The rear-facing radar of our drone has to hang 8 mm below the plastic tail pan. Please design the spacer that goes between.

Take the radar's cable as the centre. It passes up through an 11 mm hole in the pan. Two M3 screws, 11 mm either side of it, come down through the pan and into threads in the radar's top, which is 53 mm wide and 18 mm deep. The radar weighs 55 g and must not rock in rotor vibration. Spray and wash water reach the spacer from outside. Volume is 20,000 a year, one to an aircraft.

The load is tiny, so the shape follows from steadiness and from moulding. The block is 46 × 18 mm at the pan and 8 mm high. It reaches well beyond the two screws, so the radar can't rock on them.

An 11 mm hole passes the cable, and two 3.7 mm holes pass the M3 screws; all of them taper slightly for release. A solid block 8 mm thick would sink and cool slowly, so it is hollowed from the pan side. There is a 5.5 × 13 mm pocket at each end and a 3.4 mm hole on either side of each screw. All stop 2.2 mm short of the radar, which keeps a closed face there. About 2 mm of material remains between each screw hole and its pocket.

The cable hole leads into the pan, where the spray board must stay dry, and bare faces would let water creep in at both the pan and the radar. Each spacer is therefore fitted with an unbroken 1.5 mm bead of neutral-cure silicone round the rim of both faces, outside all holes and pockets; the rim is at least 2.1 mm wide. The screws are tightened while the silicone is wet, so that it spreads thin and the radar still sits firmly. A radar that has been taken off needs fresh beads.

Glass-filled nylon stays stiff under the clamped screws. The sides are drafted 2°, and every recess runs in the opening direction, so the tool needs no slides.

The part in FreeCAD (millimetres):

```python
"""Radar bracket, drawn upside down: the origin lies on the cable's axis at the pan, and z runs down to the radar."""

import math
import FreeCAD as App
import Part
from FreeCAD import Vector

DRAFT = 1
SHELL = 2.2
UNIT_SCREW = 11
RADAR_PAD = 8
SIDES = (1, -1)


def tan(degrees):
    return math.tan(math.radians(degrees))


def oblong(width, height, radius, x=0, z=0):
    """A rectangular wire with round corners, centred on (x, 0) at level z."""
    dx, dy = width / 2 - radius, height / 2 - radius
    centres = [(x + dx, dy), (x - dx, dy), (x - dx, -dy), (x + dx, -dy)]
    edges = []
    for i, (cx, cy) in enumerate(centres):
        nx, ny = centres[(i + 1) % 4]
        angle = math.radians(90 * (i + 1))
        out = Vector(radius * math.cos(angle), radius * math.sin(angle), 0)
        edges.append(Part.makeCircle(radius, Vector(cx, cy, z), Vector(0, 0, 1), 90 * i, 90 * (i + 1)))
        edges.append(Part.makeLine(Vector(cx, cy, z) + out, Vector(nx, ny, z) + out))
    return Part.Wire(edges)


def prism(width, height, radius, length, draft, x=0):
    """Raises an oblong from z = 0, narrowing by the draft."""
    inset = length * tan(draft)
    foot = oblong(width, height, radius, x)
    head = oblong(width - 2 * inset, height - 2 * inset, radius - inset, x, length)
    return Part.makeLoft([foot, head], True, True)


def posts(spots, diameter, length, draft):
    """Round cores raised from z = 0, narrowing by the draft."""
    radius = diameter / 2
    return [Part.makeCone(radius, radius - length * tan(draft), length, Vector(x, y, 0)) for x, y in spots]


part = prism(46, 18, 4, RADAR_PAD, 2)  # fitted with a bead of silicone round the rim of both faces
cores = posts([(0, 0)], 11, RADAR_PAD, DRAFT)
cores += posts([(side * UNIT_SCREW, 0) for side in SIDES], 3.7, RADAR_PAD, DRAFT)
for side in SIDES:
    cores.append(prism(5.5, 13, 1.5, RADAR_PAD - SHELL, DRAFT, side * 17.7))
    cores += posts([(side * 10.5, y * 5.2) for y in SIDES], 3.4, RADAR_PAD - SHELL, DRAFT)

for core in cores:
    part = part.cut(core)

result = part
Part.show(result)
```
